- Weather housing for a motor inverter on a drone's arm. It stands in an open cage, and a finned heat sink with the electronics hanging from it closes its open side.
- Heat sink base: 136 x 186.8 x 7 mm, with M3 threads in its two 136 mm edges, 3.5 mm up, at 28 and 118 mm from one end. Electronics hang up to 32 mm below it.
- Each 136 mm-spaced end needs a cable socket in a slide-in grommet, 54 wide and 32 high, for a 1.5 mm wall.
- Four M5 screws through the floor hold case and cage: 13 and 123 mm from the same end, and 26 and 70 mm off the centre line that runs from end to end. They fall on one side of that line for a left-hand inverter, on the other for a right-hand one.
- Rain, vibration. 32 a year.

It is a light open box, so I laser-cut and fold it from 1.5 mm 5052 sheet: 136 x 190 mm outside. That leaves 187 mm between the flanks, 0.1 mm a side round the heat sink.

The end walls are 39.5 mm high and the flanks 7 mm higher. The heat sink therefore drops between the flanks, rests on the ends, and is held by M3 screws through the flanks. The tallest part ends 6 mm above the floor. Each end wall has an open notch, 54 x 32 mm, so sockets already wired on the bench slide in with the heat sink.

The floor has eight 5.5 mm holes, four for each hand, so one case serves both sides of an arm. The four spare ones have to be closed with sealant, as do the folded corners and the heat sink's joint.

The model, in CadQuery:

```python
"""Inverter case, its open side up. The end that the brief measures from is at x = -38, the centre line from end to end is y = 0, and the floor's underside is at z = 2.5."""

import cadquery as cq

CAGE_AT = (320, 48)
CAGE_T = 2.5
CAGE_SCREW_X, CAGE_SCREW_Z = (-25, 85), 22
CASE_X, CASE_W, CASE_T = (-38, 98), 190, 1.5
SINK_Z = 42
SINK_BASE = 7
SINK_SCREW_X = (-10, 80)
GROMMET = (54, 32)
CLEAR = {3: 3.4, 4: 4.5, 5: 5.5, 6: 6.6, 8: 9, 10: 11, 12: 13.5, 16: 17.5}
SIDES = (1, -1)


def about(size, middle=0):
    return middle - size / 2, middle + size / 2


def slab(x, y, z):
    """A block between the given limits."""
    return (
        cq.Workplane("XY")
        .box(abs(x[1] - x[0]), abs(y[1] - y[0]), abs(z[1] - z[0]), centered=False)
        .translate((min(x), min(y), min(z)))
    )


def channel(plane, across, floor, top, t, span):
    """A U of sheet, its inside radius one thickness."""
    a, b = across
    return (
        cq.Workplane(plane)
        .workplane(offset=span[0])
        .moveTo(a, top)
        .lineTo(a, floor + 2 * t)
        .tangentArcPoint((2 * t, -2 * t))
        .lineTo(b - 2 * t, floor)
        .tangentArcPoint((2 * t, 2 * t))
        .lineTo(b, top)
        .lineTo(b - t, top)
        .lineTo(b - t, floor + 2 * t)
        .tangentArcPoint((-t, -t))
        .lineTo(a + 2 * t, floor + t)
        .tangentArcPoint((-t, t))
        .lineTo(a + t, top)
        .close()
        .extrude(span[1] - span[0])
    )


def case_screws():
    """Four for a cage on the left of its arm, four for one on the right."""
    return [(x, s * y) for x in CAGE_SCREW_X for y in about(2 * CAGE_SCREW_Z, CAGE_AT[1]) for s in SIDES]


def sink_screws():
    return [(x, SINK_Z + SINK_BASE / 2) for x in SINK_SCREW_X]


relief = 2 * CASE_T + 1
case = channel(
    "YZ", about(CASE_W), CAGE_T, SINK_Z + SINK_BASE, CASE_T, (CASE_X[0] + relief, CASE_X[1] - relief)
).union(channel("XZ", CASE_X, CAGE_T, SINK_Z, CASE_T, about(CASE_W - 2 * relief)))

for s, end in zip(SIDES, CASE_X[::-1]):  # closed corners, which sealant makes tight
    case = case.union(
        slab(CASE_X, (s * CASE_W / 2, s * (CASE_W / 2 - CASE_T)), (CAGE_T + relief, SINK_Z + SINK_BASE))
    ).union(
        slab((end, end - s * CASE_T), about(CASE_W - 2 * CASE_T - 0.4), (CAGE_T + relief, SINK_Z))
    )

case = (
    case.cut(slab(CASE_X, about(GROMMET[0]), (SINK_Z - GROMMET[1], SINK_Z)))
    .cut(
        cq.Workplane("XY", origin=(0, 0, CAGE_T))
        .pushPoints(case_screws())
        .circle(CLEAR[5] / 2)
        .extrude(CASE_T)
    )
    .cut(
        cq.Workplane("XZ")
        .pushPoints(sink_screws())
        .circle(CLEAR[3] / 2)
        .extrude(CASE_W / 2, both=True)
    )
)

result = case
```
